One spring should return a latch's release linkage and also hold its link against the lock; 180,000 a year.

It sits round a 7 mm stud (the origin) that joins a flat link to a sheet-steel cup above it. The link is 2 mm thick, and its top face is z = 0. The cup's underside is flat at z = 6.7 out to 3 mm radius, then rises on a 3 mm round to its wall at 6 mm radius. The cup's sheet is 2 mm thick and has a notch 2.4 mm wide, centred on x = 0, open from y = -3.7 outward.

The link must be turned anticlockwise relative to the cup, with 100 to 150 N mm at rest. Its lower edge at x = 14 lies at y = -2.6. In use the angle closes by up to 17°. The spring must not jump out of the notch. Damp, greased, 100,000 cycles.

The room is a ring round the stud, so a torsion coil fits. I take 1.2 mm spring wire on a 5 mm mean radius. Its bore of 8.8 mm clears the stud, and its outside stays below the cup's round, which gives the height for 4.5 turns.

The rate is 206,000 × 1.2⁴ / (10.8 × 10 × 4.7) = 840 N mm per turn, or 2.3 N mm per degree. Wound 60° tighter than free, it gives about 140 N mm at rest, somewhat less as the legs yield.

The lower leg runs out 13.7 mm and hooks 3.5 mm down over the link's edge. The upper leg is only 2 mm long and rises 5 mm through the notch. A straight hook could work its way out of an open notch, so it ends in a 2 mm toe that points inward over the cup's floor.

The spring is coiled and bent on a spring machine and coated with zinc flake.

The part in CadQuery (millimetres):

```python
"""Return spring, drawn as fitted at rest, wound 60° tighter than free.

z = 0 is the middle of the lower leg's wire, 0.65 mm above the link's top face.
"""

from math import cos, radians, sin
import cadquery as cq


def polar(r, angle, z=0):
    return cq.Vector(r * cos(radians(angle)), r * sin(radians(angle)), z)


wire = 1.2
coil_gap = 0.1
hook_ratio = 1.5
radius, start, wound = 5, 55, 1628  # wound upward about z
legs = (13.7, 2)  # tangent to the coil, the lower one first
hooks = (-3.5, 5)  # along z
toes = (0, 2)
toe_turn = 207  # degrees that the toes are turned from pointing outward; the toe reaches through the notch into the release lever's cup


def leg_paths():
    """The corners of the lower and the upper leg, from the coil outward."""
    rise, paths = (wire + coil_gap) * wound / 360, []
    ends = [(start, -90, 0), (start + wound, 90, rise)]
    for (angle, turn, z), leg, hook, toe in zip(ends, legs, hooks, toes):
        path = [polar(radius, angle, z)]
        for step in (polar(leg, angle + turn), cq.Vector(0, 0, hook), polar(toe, angle + toe_turn)):
            if step.Length:
                path.append(path[-1] + step)
        paths.append(path)
    return paths


def bent(path, r):
    """A wire through the points, its square corners rounded to radius r."""
    edges, at = [], path[0]
    for corner, after in zip(path[1:], path[2:]):
        way_in, way_out = (corner - at).normalized(), (after - corner).normalized()
        bend_start, bend_end = corner - way_in * r, corner + way_out * r
        edges.append(cq.Edge.makeLine(at, bend_start))
        edges.append(cq.Edge.makeTangentArc(bend_start, way_in, bend_end))
        at = bend_end
    edges.append(cq.Edge.makeLine(at, path[-1]))
    return cq.Wire.assembleEdges(edges)


pitch, turns, count = wire + coil_gap, wound / 360, round(wound / 90)
step = pitch * turns / count
quarter = cq.Wire.makeHelix(pitch, step, radius).Edges()[0]
quarters = [
    quarter.moved(cq.Location((0, 0, i * step), (0, 0, 1), start + i * wound / count))
    for i in range(count)
]
coil = (
    cq.Workplane(cq.Plane(origin=quarters[0].startPoint(), normal=quarters[0].tangentAt(0)))
    .circle(wire / 2)
    .sweep(cq.Wire.assembleEdges(quarters), isFrenet=True)
)

result = coil
for end, path in zip(("<Z", ">Z"), leg_paths()):
    profile = coil.faces("%PLANE").faces(end).val().outerWire()
    leg = cq.Solid.sweep(profile, [], bent(path, hook_ratio * wire))
    result = result.union(cq.Workplane(obj=leg))
```
